Background: in a wood feeder, three shafts each bring the drive from chains at the back of a wall to one roller's chain in front. Each shaft turns inside a tube.

Requirements, with positions from the front face of the front sprocket:

- Front sprocket: 0 to 15. Two rear sprockets: 61 to 76 and 76 to 91; on one of the three shafts a plain spacer of the same length takes the place of the second. All sprockets have a 15 mm bore with 12 mm across two flats.
- Two plain bushes with 15 mm bores, at 15.5 to 30.5 and 45.5 to 60.5.
- Standard circlips for a 15 mm shaft keep the sprockets on. The front sprocket and its chain go on before the rear ones.
- A cover sheet lies 3 mm in front of the front sprocket.
- Up to 12 N m passes to the front. The rear chains pull with 930 N on the first sprocket and 950 N on the second, 120 degrees apart.
- Speed: up to 168 rpm, both ways.
- 9,000 a year.

One diameter serves bushes and sprockets, so this is a plain turned bar of C45 with flats milled at both ends. It is ground to 14.95 mm, a running fit in the bushes.

The flats are 11.95 mm across and stop where the sprockets stop. The middle stays fully round, so neither bush runs over an edge. The ends of the flats also serve as shoulders: each sprocket, or pair of them, is held between a shoulder and a circlip, and no collar is needed. That lets everything slide on from the ends.

The hardest-worked section is at the rear flats, just behind the bush. The two chain pulls, 8 and 23 mm out, combine to about 19 N m. On the flatted section's 280 mm3 that is about 69 MPa in bending, reversed at every turn. The sharp corner where the flats end can raise it some 2.5 times, to about 170 MPa, still below the 250 MPa or so that C45 bears in reversed bending.

The circlip grooves are 14.3 mm across and 1.1 mm wide. At the rear 2.6 mm of shaft stands out past the sprockets, at the front only 2.1 mm, which leaves 0.9 mm to the cover sheet. The shaft can slide forward 0.65 mm before the rear sprockets stop it, 0.5 mm up to the bush and 0.15 mm of play at the circlip. With 2.6 mm at the front too, it would have only 0.4 mm and could rub on the sheet. The shorter end stays 0.25 mm clear, and has 0.95 mm of shaft outside the groove. The standard asks 1.1 mm there for a circlip under full thrust; this one only keeps a sprocket from drifting, so 0.95 mm is enough.

CAD program (OpenSCAD, mm):

```openscad
// Pivot shaft. z runs from front to back; the front sprocket's front face lies at z = 67.5.

$fn = 96;

eps = 0.01;
play = 0.05;  // a running fit, taken off the shaft
lead_in = 0.5;
shaft_d = 15;
shaft_flats = 12;
sprocket_l = 15;
row_y = [67.5, 128.5, 143.5];  // front faces of the sprockets' hubs: one in front, and two rows behind
rows_end = row_y[2] + sprocket_l;

pivot_shaft_start = row_y[0] - 2.1;  // shorter in front, to clear the cover sheet when the shaft slides forward
pivot_shaft_end = rows_end + 2.6;
pivot_shaft_grooves = [[14.3, row_y[0] - 1.15, 1.1], [14.3, rows_end + 0.05, 1.1]];  // diameter, z, width
pivot_shaft_flats = [[pivot_shaft_start - eps, row_y[0] + sprocket_l], [row_y[1], pivot_shaft_end + eps]];


// A round shaft between two heights, with a chamfer at each end.
module shaft(d, start, end, edge = lead_in) {
    rotate_extrude()
        polygon([
            [0, start],
            [d / 2 - edge, start],
            [d / 2, start + edge],
            [d / 2, end - edge],
            [d / 2 - edge, end],
            [0, end]
        ]);
}

// What a retaining ring's groove takes off a shaft, down to diameter d.
module groove(d, z, width) {
    rotate_extrude()
        translate([d / 2, z])
            square([2, width]);
}

// What two flats take off a shaft between two heights.
module flats(across, z) {
    for (side = [0, 1])
        mirror([0, side, 0])
            translate([-20, across / 2, z[0]])
                cube([40, 20, z[1] - z[0]]);
}


difference() {
    shaft(shaft_d - play, pivot_shaft_start, pivot_shaft_end);
    for (g = pivot_shaft_grooves)
        groove(g[0], g[1], g[2]);
    for (span = pivot_shaft_flats)
        flats(shaft_flats - play, span);
}
```
